The last piece of the robot's wrist carries the welding torch. Its front must be an ISO 9409-1-40-4-M6 interface: 50 mm outside, a 25 mm centring recess, four M6 threads and a 6 mm pin hole on a 40 mm circle.

At the back it mounts on a gear's output, a flat disc 40 mm in diameter that stands 5 mm out of the gear's fixed case. The disc has six M4 threads on a 16 mm circle and a 3 mm locating pin 16 mm from the axis, at an angle midway between two of the threads. Your part must run true to the disc, and must not touch the case.

The torch set weighs 6 kg and the gear can peak at 23 N m. Spatter and frequent torch changes are normal. 24 a year.

Torches are changed often, so the threads and the centring edge should be steel. I take C45, turned from both sides and blackened.

The back has a 40 mm recess, 3 mm deep, that drops over the output disc and centres on it. Its rim ends 2 mm short of the fixed case. The front recess is 25 mm across, as the standard asks, and I sink it 10 mm. The six M4 screws then sit on a 4 mm floor at its bottom. Their heads reach out to 23 mm, so they fit inside and stay below the torch's face.

The tool face lies 14 mm in front of the disc. That gives the M6 threads 9 mm of depth without their drill points breaking through. The 3 mm pin hole is reamed right through and fixes the angle, so the torch pattern always returns to the same zero. A small mark on the rim shows it.

The model, in CadQuery:

```python
"""Tool flange. ISO 9409-1-40-4-M6."""

import cadquery as cq

LEAD_IN = 0.4
DOWEL_PLAY = 0.03
PITCH = {3: 0.5, 4: 0.7, 5: 0.8, 6: 1, 8: 1.25, 10: 1.5, 12: 1.75, 14: 2, 16: 2, 18: 1, 20: 2.5, 24: 3}
CLEAR = {3: 3.4, 4: 4.5, 5: 5.5, 6: 6.6, 8: 9, 10: 11, 12: 13.5, 14: 16, 16: 17.5, 20: 22, 24: 26}
J6_OUT, J6_OUTPUT, J6_PIN = 40, (16, 6, 4), (16, 3)
OUTPUT_SUNK = 3
MARK_D, MARK_DEPTH = 3, 2  # zero marks, in line across each joint at 0 degrees
TOOL_D, TOOL_T, TOOL_PILOT, TOOL_SCREWS = 50, 14, 25, (40, 4, 6)  # ISO 9409-1-40-4-M6


def ring(plane, circle, count):
    """A bolt circle whose holes straddle the x axis."""
    return plane.polarArray(circle / 2, 180 / count, 360, count)


def blind(d, depth):
    """A blind tapped hole, down from the origin, with its drill point."""
    core, drilled = (d - PITCH[d]) / 2, depth + 2 * PITCH[d]
    return (
        cq.Workplane("XZ")
        .polyline([(0, 0), (d / 2, 0), (d / 2, -depth), (core, -depth), (core, -drilled), (0, -drilled - 0.6 * core)])
        .close()
        .revolve(360, (0, 0), (0, 1))
    )


r, pilot, recess = TOOL_D / 2, J6_OUT / 2, TOOL_PILOT / 2
bottom = cq.Workplane("XY")
top = cq.Workplane("XY", origin=(0, 0, TOOL_T))

part = (
    cq.Workplane("XZ")
    .polyline([(0, 0), (pilot, 0), (pilot, -OUTPUT_SUNK), (r, -OUTPUT_SUNK), (r, TOOL_T - LEAD_IN), (r - LEAD_IN, TOOL_T), (recess, TOOL_T), (recess, 4), (0, 4)])
    .close()
    .revolve(360, (0, 0), (0, 1))
)

output_holes = ring(bottom, *J6_OUTPUT[:2]).circle(CLEAR[J6_OUTPUT[2]] / 2).extrude(4)
screw = blind(TOOL_SCREWS[2], 9).val()
tool_holes = ring(top, *TOOL_SCREWS[:2]).eachpoint(lambda loc: screw.moved(loc))
tool_dowel = top.center(TOOL_SCREWS[0] / 2, 0).circle(6 / 2).extrude(-7)
output_dowel = cq.Workplane("XY").center(-J6_PIN[0], 0).circle((J6_PIN[1] + DOWEL_PLAY) / 2).extrude(TOOL_T)
zero_mark = (
    cq.Workplane("XY", origin=(r, 0, 3))
    .polyline([(0, 0), (0, MARK_D / 2), (-MARK_DEPTH, MARK_D / 2), (-MARK_DEPTH - 0.3 * MARK_D, 0)])
    .close()
    .revolve(360, (0, 0), (1, 0))
)

result = (
    part.cut(output_holes)
    .cut(tool_holes)
    .cut(tool_dowel)
    .cut(output_dowel)
    .cut(zero_mark)
)
```
